- When a conveyor is emptied, a gate swings across its belt and pushes small parts (10 to 40 mm, perhaps oily) off the side. This part catches them and leads them into a tote beside the machine.
- Datum: the vertical side of the conveyor's bed, at the height of the belt's underside. The belt's top is 2 mm higher.
- Two blocks on the bed's side carry the gate. The free space between them is 245 mm along the belt.
- Screws can go into the bed 11 mm below the datum.
- The belt runs at about 35 m/min, so parts leave with speed in its direction.
- The tote's near wall stands about 90 mm out from the bed; its rim is at least 150 mm below the datum.
- 20 a year.

One piece of 2 mm stainless 304, laser cut and folded, does the job without welds. It stands up to oil and needs no paint, which sliding parts would wear off.

The back is 231 mm wide, which leaves 7 mm to each gate block. Its top edge lies 1 mm under the datum, below the belt, so parts can't catch on it. Two M4 screws hold it to the bed.

At 24 mm down the sheet folds into a floor sloping at 45° and 156 mm long. It ends about 111 mm out and 137 mm down, over the tote. Parts still move along the belt when they fall, so the floor widens by 55 mm on the downstream side only. Folded walls with 24 mm flats keep parts in. They start a fifth of the way down, clear of the fold at the back.

CAD program (FreeCAD, mm):

```python
"""Side chute. x = 0 is the bed's side and z = 0 the belt's underside.
y runs with the belt from the axis of the conveyor's drive pulley, so the part lies about 2 m from the origin."""

import math
import FreeCAD as App
import Part
from FreeCAD import Vector

SHEET, BEND = 2, 2                              # stainless sheet and its inside radius
ROUND = SHEET + BEND
HIGH = -11
GATE_REST = 1930
GATE_Y = 2205
CHUTE_SCREWS = (1980, 2155)
CLEAR = {3: 3.4, 4: 4.5, 5: 5.5, 6: 6.6, 8: 9, 10: 11}
X, Y, Z = Vector(1, 0, 0), Vector(0, 1, 0), Vector(0, 0, 1)


def panel(corners, side):
    """A flat of sheet on these corners, with its thickness toward side."""
    return Part.Face(Part.makePolygon(corners + corners[:1])).extrude(side * SHEET)


def flange(a, b, up, angle, shape):
    """A bend at the edge a-b of a panel, toward its thickness, and the flat beyond it.
    up: the way of the panel's thickness. Seen from that side, a-b runs counterclockwise round the panel.
    shape: the flat's length, or its other corners from b round to a."""
    out = (b - a).cross(up).normalize()
    centre, axis = a + up * ROUND, out.cross(up)
    profile = Part.Face(Part.makePolygon([a, b, b + up * SHEET, a + up * SHEET, a]))
    bend = profile.revolve(centre, axis, angle)
    turn = App.Rotation(axis, angle)
    a, b = [centre + turn.multVec(v - centre) for v in (a, b)]
    up, out = turn.multVec(up), turn.multVec(out)
    rest = shape if isinstance(shape, list) else [b + out * shape, a + out * shape]
    return [bend, panel([a, b] + rest, up)]


a, b, fold, slope, length, flare = GATE_REST + 22, GATE_Y - 22, -24, 45, 156, 55
c, s = math.cos(math.radians(slope)), math.sin(math.radians(slope))
down, up = X * s - Z * c, X * c + Z * s         # along the floor, and square to it
start = Vector(ROUND, 0, fold) - up * ROUND
sides = [(start + Y * y, start + Y * (y + wider) + down * length) for y, wider in ((a, 0), (b, flare))]

back = panel([Vector(0, a, -1), Vector(0, b, -1), Vector(0, b, fold), Vector(0, a, fold)], X)
floor = flange(Vector(0, a, fold), Vector(0, b, fold), X, slope, [sides[1][1], sides[0][1]])
(top_a, end_a), (top_b, end_b) = sides
walls = flange(top_a + (end_a - top_a) * 0.2, end_a, up, 90, 24)
walls += flange(end_b, top_b + (end_b - top_b) * 0.2, up, 90, 24)
chute = back.multiFuse(floor + walls).removeSplitter()

for y in CHUTE_SCREWS:
    chute = chute.cut(Part.makeCylinder(CLEAR[4] / 2, SHEET, Vector(0, y, HIGH), X))

result = chute
Part.show(result)
```
